A toy's left door hangs on two arm bars, and this part joins them to it. Zero is the door's screw face, at the front one of its two screws; the second is 13 mm further back at the same height. Screws are 2.6 mm, driven from inside.

The bars end in eyes that turn on upright 3 mm steel pins, 12 mm long. One axis is 8 mm inside the face and 13.1 mm ahead of the front screw, the other 2 mm inside and 21.1 mm ahead. The eyes are up to 8.8 mm across and together lie between 0.6 mm below and 6 mm above the screws; the lower bar's eye, on the front axis, takes up all of this height, and the upper bar's only the top 3.5 mm. Pins must not turn in this part.

Seen from the door, the bars swing 60°, from nearly straight ahead to mostly inward. The door's skin leaves 5.5 mm outside the screw face. A child may lift the toy by the door, 10 N. One per toy; 100,000 a year.

The upper bar's eye lies within the height of the lower bar's, so one jaw holds both. Its two cheeks are about 2.25 mm thick and 7.3 mm apart at the mouth, which gives the lower bar's eye a little play; the upper bar's has 3.1 mm more room beneath it. The jaw is open ahead and inward, where the bars swing, and closed behind and outside. It reaches 5 mm past the screw face, inside the space under the door's skin.

The pins grip in 2.97 mm holes through both cheeks, so the bars turn on steel while the pins stay still.

A 2 mm flange runs back from the jaw to the two screws. Lifting with 10 N at the door's rear end, about 65 mm behind the screws' middle, loads the rear screw with 10 × 65 / 13 + 5 = 55 N, which suits ABS and 2.6 mm screws. It is moulded: the cavity forms the jaw, and two slides form the pin holes.

The part in build123d (millimetres):

```python
"""Left door bracket, drawn where it sits in the toy: x points outward, y back and z up.

The brief's zero, the screw face at the front screw, is at (57, -137, 42).
"""

import math
from functools import cache
from build123d import *

WALL = 2.0
DRAFT = 1.0
PIN_TIGHT = 2.97
SCREW_CLEAR = 2.8
SHOULDER = (36, -224)
BAR_OFFSET = (6, -8)  # from the upper bar's pins to the lower bar's
BAR = 75
BAR_SHUT = 80


def polar(origin, radius, degrees):
    return origin[0] + radius * math.cos(math.radians(degrees)), origin[1] + radius * math.sin(math.radians(degrees))


def shifted(point, by):
    return point[0] + by[0], point[1] + by[1]


ELBOW = polar(SHOULDER, BAR, BAR_SHUT)


def plane(axis, at):
    """Sketches lie in (y, z) across x, in (x, z) across y, and in (x, y) across z."""
    return {"x": Plane.YZ.offset(at), "y": Plane.XZ.offset(-at), "z": Plane.XY.offset(at)}[axis]


def unit(axis):
    return Vector(*(float(axis == name) for name in "xyz"))


def poly(points, radius=0):
    """A polygon; a third number in a point is that corner's own radius."""
    area = sum(a[0] * b[1] - b[0] * a[1] for a, b in zip(points, [*points[1:], points[0]]))
    points = points if area > 0 else points[::-1]
    edges, ends = [], []
    for before, here, after in zip([points[-1], *points], points, [*points[1:], points[0]]):
        r, at = here[2] if len(here) > 2 else radius, Vector(*here[:2])
        back, on = (Vector(*before[:2]) - at).normalized(), (Vector(*after[:2]) - at).normalized()
        half = math.radians(back.get_angle(on)) / 2
        if r and half < 1.55:
            a, b = at + back * (r / math.tan(half)), at + on * (r / math.tan(half))
            edges.append(Edge.make_three_point_arc(a, at + (back + on).normalized() * (r / math.sin(half) - r), b))
            ends.append((a, b))
        else:
            ends.append((at, at))
    edges += [Edge.make_line(a[1], b[0]) for a, b in zip(ends, [*ends[1:], ends[0]]) if (a[1] - b[0]).length > 1e-6]
    face = Face(Wire(edges))
    return face if face.normal_at().Z > 0 else -face


def rect(u0, u1, v0, v1, radius=0):
    return poly([(u0, v0), (u1, v0), (u1, v1), (u0, v1)], radius)


def disc(centre, d):
    return Face(Wire.make_circle(d / 2, Plane((*centre, 0))))


def prism(axis, outline, start, end, draft=DRAFT):
    """An outline drawn out along an axis; it narrows from start to end by the draft."""
    base = plane(axis, start)
    solid = Solid.extrude(base * outline.face(), unit(axis) * (end - start))
    if draft:
        way = unit(axis) * math.copysign(1, end - start)
        walls = [f for f in solid.faces() if abs(f.normal_at().dot(way)) < 0.5]
        solid = solid.draft(walls, Plane(base.origin, z_dir=way), draft)
    return solid


def pad(axis, outlines, start, end, draft=DRAFT, mode=Mode.ADD):
    add([prism(axis, o, start, end, draft) for o in (outlines if isinstance(outlines, list) else [outlines])], mode=mode)


def pocket(axis, outlines, mouth, floor, draft=DRAFT):
    pad(axis, outlines, mouth, floor, draft, Mode.SUBTRACT)


def holes(axis, places, d, mouth, floor, draft=0):
    pocket(axis, [disc(p, d) for p in places], mouth, floor, draft)


def lead_ins(axis, places, d, mouth, inward):
    """Countersinks that lead a pin into its bore."""
    holes(axis, places, d + 1.2, mouth - inward * 0.15, mouth + inward * 0.5, 45)


LOWER_BAR_Z = (41.4, 44.3)
UPPER_BAR_Z = (44.5, 48)
LOWER_ELBOW = shifted(ELBOW, BAR_OFFSET)
DOOR_SEAT = 57  # the screw face: the bracket lies on the door's bosses, which end here
BRACKET_SCREWS = [(-137, 42), (-124, 42)]


@cache
def make_left_bracket():
    low, top = LOWER_BAR_Z[0] - 0.2, UPPER_BAR_Z[1] + 0.2
    jaw = poly([(45.8, -140), (45.8, -153.5, 3), (53, -163.2, 4), (64, -163.2), (64, -140)])
    with BuildPart() as bracket:
        add([prism("z", jaw, 30, 60, 0) & prism("x", rect(-163, -143, low - 2.4, top + 2.4), DOOR_SEAT, end, 0.6) for end in (45, 62)])
        pocket("x", rect(-170, -145.2, low - 0.15, top + 0.15), 45, 60.2, 0.5)
        pad("x", poly([(-144, 39.3), (-140, 37.5), (-119, 37.5, 3), (-119, 46.5, 3), (-136, 49.5), (-144, 49.5)]), DOOR_SEAT, DOOR_SEAT - WALL)
        holes("x", BRACKET_SCREWS, SCREW_CLEAR, DOOR_SEAT, DOOR_SEAT - WALL)
        holes("z", [ELBOW, LOWER_ELBOW], PIN_TIGHT, 30, 60)
        lead_ins("z", [ELBOW, LOWER_ELBOW], PIN_TIGHT - 0.2, low - 2.4, 1)
    return bracket.part


result = make_left_bracket()
```
